- Raises and lowers a torch slide; 110 N at most along the teeth.
- It is screwed to the flat back of an aluminium support. Heights are from the support's lower end: M3 screws at 91 and 149, entering by 4, and an M4 at 207, entering by 5.
- Pinion: 17 teeth, module 1, 20 degrees, 14 wide, its axis 19.75 behind the support's back, including 0.25 of play. It works from height 92 to 198.
- Two brass-tipped screws bear on the flanks, 12 apart, to stop the slide turning.
- Two 8 mm proximity switches, 95 apart, face the teeth. Each must lose sight of the rack at one end of the 106 stroke: the lower at height 49, the upper at 250.
- Annual quantity 300.

The switches decide the length. The rack has to end above 49 and below 250, yet cover both switches in between. With 62 teeth it is 194.8 long, and mounted from height 52 to 246.8 it uncovers each switch's centre by about 3 mm at the end of travel. The pinion's range lies well inside that.

The pinion's axis sets the height. From 19.75 I take its 8.5 pitch radius and the 0.25 of play, which puts the pitch line 11 above the support and the tips at 12.

The screws come from the back, as heads on the toothed side would be in the pinion's way. The holes are blind, with 6 mm of thread. The M4 drill point ends about 1.4 mm below the tooth roots, so no hole breaks through.

It is 12 mm drawn C45 bar, sawn, tapped and toothed. The drawn flanks serve as the guide for the brass tips. Blackening holds some oil on the open teeth.

CAD program (build123d, mm):

```python
"""Lifter rack. x runs up from its lower end, which sits at height 52 on the support (LIFT_RACK_Z - SHAFT_Z); z = 0 lies on the support's back."""

import math
from dataclasses import dataclass
from build123d import *

UP = (0, 0, 1)
DOWN = (0, 0, -1)
BACK = (0, 1, 0)
COARSE = {3: 0.5, 4: 0.7, 5: 0.8, 6: 1.0, 8: 1.25, 12: 1.75}
MODULE = 1
PRESSURE_ANGLE = 20
TOOTH_PITCH = math.pi * MODULE
RACK_FACE = 12
SHAFT_Z = 72
SHAFT_HOLES = (33, 207, 265)  # heights of the support's M4 screws; only the middle one enters the rack
TEE_SCREWS = (91, 149)
LIFT_RACK_TEETH, LIFT_RACK_H, LIFT_RACK_Z = 62, 12, 124


@dataclass(frozen=True)
class Holes:
    """Like holes that start at points and run along way. kind: drill, flat (flat-bottomed), ream or tap."""
    name: str
    kind: str
    d: float
    depth: float
    points: list
    way: tuple = DOWN
    blind: bool = False
    fine: float = 0
    sink: float = 0
    core_depth: float = 0

    @property
    def pitch(self):
        return self.fine or COARSE[self.d] if self.kind == "tap" else 0

    @property
    def drill_d(self):
        ream_stock = 0.25 if self.d > 13 else 0.2
        return round(self.d - (ream_stock if self.kind == "ream" else self.pitch), 2)

    @property
    def drill_depth(self):
        return self.core_depth or self.depth + self.blind * 2 * self.pitch


ON_BASE = (Align.CENTER, Align.CENTER, Align.MIN)


def bore(table):
    """Cuts a table of holes in the part that is being built."""
    for h in table:
        mouths = [Plane(p, z_dir=h.way) for p in h.points]
        with Locations(*mouths):
            Cylinder(h.d / 2, h.depth, align=ON_BASE, mode=Mode.SUBTRACT)
            if h.sink:
                Cone(h.sink / 2, h.d / 2, (h.sink - h.d) / 2, align=ON_BASE, mode=Mode.SUBTRACT)
            if h.drill_depth > h.depth:
                Cylinder(h.drill_d / 2, h.drill_depth, align=ON_BASE, mode=Mode.SUBTRACT)
        if h.blind and h.kind != "flat":
            with Locations(*[m.offset(h.drill_depth) for m in mouths]):
                Cone(h.drill_d / 2, 0, 0.3 * h.drill_d, align=ON_BASE, mode=Mode.SUBTRACT)


def outline(points, plane=Plane.XY):
    area = sum(a[0] * b[1] - b[0] * a[1] for a, b in zip(points, [*points[1:], points[0]]))
    with BuildSketch(plane) as sketch:
        Polygon(*(points if area > 0 else points[::-1]), align=None)
    return sketch.sketch


def rack_section(teeth, height):
    """Along x from the middle of a tooth gap, the teeth toward +z."""
    lean, root = math.tan(math.radians(PRESSURE_ANGLE)), height - 2.25 * MODULE
    tip, foot = TOOTH_PITCH / 4 - MODULE * lean, TOOTH_PITCH / 4 + 1.25 * MODULE * lean
    line = [((k + 0.5) * TOOTH_PITCH + dx, z) for k in range(teeth) for dx, z in ((-foot, root), (-tip, height), (tip, height), (foot, root))]
    end = teeth * TOOTH_PITCH
    return outline([(0, 0), (0, root), *line, (end, root), (end, 0)], Plane.XZ)


LIFT_RACK_HOLES = [Holes("screws", "tap", d, 6, [(SHAFT_Z + z - LIFT_RACK_Z, RACK_FACE / 2, 0) for z in zs], UP, blind=True) for d, zs in ((3, TEE_SCREWS), (4, SHAFT_HOLES[1:-1]))]
teeth = LIFT_RACK_TEETH
height = LIFT_RACK_H
holes = LIFT_RACK_HOLES

with BuildPart() as part:
    extrude(rack_section(teeth, height), amount=RACK_FACE, dir=BACK)
    bore(holes)

result = part.part
```
